This part carries the wheel axle of a warehouse robot on a milled arm; measured outward from the arm's face, it holds two 25 x 47 x 12 mm sealed bearings side by side from 3 to 27 mm, and the tyre's middle is at 28 mm. The arm has a 50 mm bore, 6 mm deep, whose inner 3 mm is filled by a gearbox's pilot, and four M5 screws on a 70 mm circle pass through the arm into that gearbox, whose output shaft must be free to set the axle's line. A wheel hub turns from 32 mm, the axle's 60 mm flange inside it from 33 mm, and a rim with a 124 mm bore surrounds everything beyond 8 mm; the wheel load reaches 440 N, and 2,000 are needed a year.

The bearings must be in line with each other, while the gearbox's shaft decides where that line lies. I turn the housing from 6061-T6, nose and bearing seat first, so both bearings share one bore.

- The spigot is 49.6 mm in a 50 mm bore. It hangs the housing in place, yet lets the shaft centre it before the screws are tightened.
- It is 2.5 mm long, which leaves 0.5 mm to the gearbox's pilot.
- A 41 mm shoulder and a circlip groove hold the outer rings.
- The 58 mm nose leaves 5.5 mm of wall round the bearings and 4.25 mm at the groove. It ends at 32 mm, 1 mm short of the axle's flange.
- The 82 mm flange is 6 mm thick and takes the four screws.

With bearing centres at 9 and 21 mm, the outer one carries 440 x 19 / 12 = 700 N, little for its size.

The part in FreeCAD (millimetres):

```python
"""Bearing housing.

Z runs outward along the axle from the robot's middle; the arm's face is at Z = 198.
"""

import math
import FreeCAD as App
import Part
from FreeCAD import Vector

Z = Vector(0, 0, 1)
CLEAR = {3: 3.4, 4: 4.5, 5: 5.5, 6: 6.6, 12: 12.5}  # ISO 273, medium; M12 is closer
LEAD_IN = 0.5
HUB_Y0 = 230
WHEEL_BEARING, WHEEL_BEARING_Y = (25, 47, 12), 201  # 6005
HOUSING_R, HOUSING_FLANGE_R, HOUSING_FLANGE_T, HOUSING_SPIGOT = 29, 41, 6, 2.5
HOUSING_FLOAT = 0.4  # the spigot is loose: the gearbox's shaft centres axle and housing before their screws are tightened
ROCKER_Y0 = 174
ROCKER_T = 24
FLANGE_PILOT = 50
FLANGE_PCD = 70


def polar(r, angles):
    return [(r * math.cos(math.radians(a)), r * math.sin(math.radians(a))) for a in angles]


FLANGE_HOLES = polar(FLANGE_PCD / 2, range(45, 360, 90))


def turned(outside, inside):
    """Revolves about Z; both profiles are (radius, z) with z rising."""
    points = [Vector(r, 0, z) for r, z in outside + inside[::-1]]
    face = Part.Face(Part.makePolygon(points + points[:1]))
    return face.revolve(Vector(0, 0, 0), Z, 360)


c, (_, od, wide) = LEAD_IN, WHEEL_BEARING
b0, b1, face = WHEEL_BEARING_Y, WHEEL_BEARING_Y + 2 * wide, ROCKER_Y0 + ROCKER_T
spigot = (FLANGE_PILOT - HOUSING_FLOAT) / 2
bore, back = od / 2, face - HOUSING_SPIGOT

housing = turned(
    [(spigot - c, back), (spigot, back + c), (spigot, face), (HOUSING_FLANGE_R, face), (HOUSING_FLANGE_R, face + HOUSING_FLANGE_T),
     (HOUSING_R, face + HOUSING_FLANGE_T), (HOUSING_R, HUB_Y0 - c), (HOUSING_R - c, HUB_Y0)],
    [(bore - 3, back), (bore - 3, b0), (bore, b0), (bore, b1), (24.75, b1), (24.75, b1 + 1.85), (bore, b1 + 1.85),  # DIN 472 groove
     (bore, HUB_Y0 - c), (bore + c, HUB_Y0)])
holes = [Part.makeCylinder(CLEAR[5] / 2, HOUSING_FLANGE_T, Vector(x, y, face), Z) for x, y in FLANGE_HOLES]

result = housing.cut(holes)
Part.show(result)
```
